The arm's control boards sit in its base. A technician must be able to draw them out to the rear as one unit, so they need a carrier. 1,500 a year.

x is measured from the base's middle plane, y rearward from the first axis, z up from the table. The rear opening spans x ±78, z 19 to 206. A power supply fills the space from x 43.

The base offers pads that face the rear at y 275.5, with M4 threads at x -26 and -42, z 32 and 191, and an upright 5 mm pin at (14, 182) up to z 25.

The power board's near face is at x -17.5, its holes (y, z) at (165, 45), (165, 178), (259, 45), (259, 178) and (212, 112). The processor board faces it at x -3, with holes at (176, 110), (176, 192), (258, 110) and (258, 192).

Mains earth and the bond to the rear plate each need their own M4 point. Plugs are pushed in toward the front.

One upright sheet between the boards can carry both. I use 1.5 mm DC01, laser cut, bent and zinc plated. It conducts to the earth points, and no tooling is needed.

The sheet lies at x -11 to -9.5, so each board stands 6.5 mm off it. Nine 4.2 mm holes take clinched standoffs.

Two tabs, 14 mm wide, bend over onto the base's pads, with two screws each. A plug pushed in presses the tabs against their seats instead of pulling on the screws.

Tabs alone would let the front end swing. A foot bent from the lower edge, out to x 33, has a slot 5.4 mm wide that finds the 5 mm pin. The slot opens toward the front and flares to about 14 mm, so the pin is caught blind as the tray slides in. The foot lies at z 20 and clears the opening's sill by 1 mm.

The foot takes one earth stud; the sheet takes a clinch nut for the other.

The part in CadQuery (millimetres):

```python
"""Controller tray. With the connector plate off, four screws free it; it slides out to the rear, and the robot stays on its table."""

import cadquery as cq

CLEARANCE = {2: 2.4, 3: 3.4, 4: 4.5, 5: 5.5, 6: 6.6, 8: 9}
CLINCH = {3: (4.2, 6.3, 1.5), 4: (5.4, 7.9, 2)}  # hole, body, height

# Tray
x, t = -11, 1.5
y0, y1 = 160, 274
z0, z1 = 20, 200
FOOT = (172, 268, 44)
PIN = (14, 182)
STUD = (18, 240)
EARTH = (215, 62)
TAB_TO, TAB_WIDE = -49, 14
TABS = (32, 191)
SCREWS_X = (-26, -42)
TRAY_SEAT = y1 + t
TRAY_SCREWS = [(sx, z) for z in TABS for sx in SCREWS_X]

# Board posts, as (y, z)
POWER_BOARD_POSTS = [(y, z) for y in (165, 259) for z in (45, 178)] + [(212, 112)]
CPU_BOARD_POSTS = [(y, z) for y in (176, 258) for z in (110, 192)]

# Upright plate
tray = (
    cq.Workplane("XY", origin=(x, y0, z0 + 2 * t))
    .box(t, y1 - y0, z1 - z0 - 2 * t, centered=False)
)

# Foot, bent from the plate's lower edge
foot = (
    cq.Workplane("XZ", origin=(0, FOOT[0], 0))
    .moveTo(x, z1)
    .lineTo(x, z0 + 2 * t)
    .tangentArcPoint((x + 2 * t, z0), relative=False)
    .lineTo(x + FOOT[2], z0)
    .lineTo(x + FOOT[2], z0 + t)
    .lineTo(x + 2 * t, z0 + t)
    .tangentArcPoint((x + t, z0 + 2 * t), relative=False)
    .lineTo(x + t, z1)
    .close()
    .extrude(-(FOOT[1] - FOOT[0]))
)
tray = tray.union(foot)

# Screw tabs, bent from the plate's rear edge
for z in TABS:
    tab = (
        cq.Workplane("XY", origin=(0, 0, z - TAB_WIDE / 2))
        .moveTo(x + t, y0)
        .lineTo(x + t, y1)
        .tangentArcPoint((x - t, TRAY_SEAT + t), relative=False)
        .lineTo(TAB_TO, TRAY_SEAT + t)
        .lineTo(TAB_TO, TRAY_SEAT)
        .lineTo(x - t, TRAY_SEAT)
        .tangentArcPoint((x, y1), relative=False)
        .lineTo(x, y0)
        .close()
        .extrude(TAB_WIDE)
    )
    tray = tray.union(tab)

tray = tray.cut(
    cq.Workplane("XZ", origin=(0, TRAY_SEAT, 0))
    .pushPoints(TRAY_SCREWS)
    .circle(CLEARANCE[4] / 2)
    .extrude(-t)
)

fork = [(8, FOOT[0] - 1), (2.7, FOOT[0] + 5), (2.7, PIN[1] + 5)]  # finds the pin in the base's floor
tray = tray.cut(
    cq.Workplane("XY", origin=(0, 0, z0))
    .polyline([(PIN[0] + s * u, v) for s in (1, -1) for u, v in fork[::s]])
    .close()
    .extrude(t)
)
tray = tray.cut(cq.Workplane("XY", origin=(0, 0, z0)).moveTo(*STUD).circle(4 / 2).extrude(t))

tray = tray.cut(
    cq.Workplane("YZ", origin=(x, 0, 0))
    .pushPoints(POWER_BOARD_POSTS + CPU_BOARD_POSTS)
    .circle(CLINCH[3][0] / 2)
    .extrude(t)
)
tray = tray.cut(
    cq.Workplane("YZ", origin=(x, 0, 0)).moveTo(*EARTH).circle(CLINCH[4][0] / 2).extrude(t)
)

result = tray
```
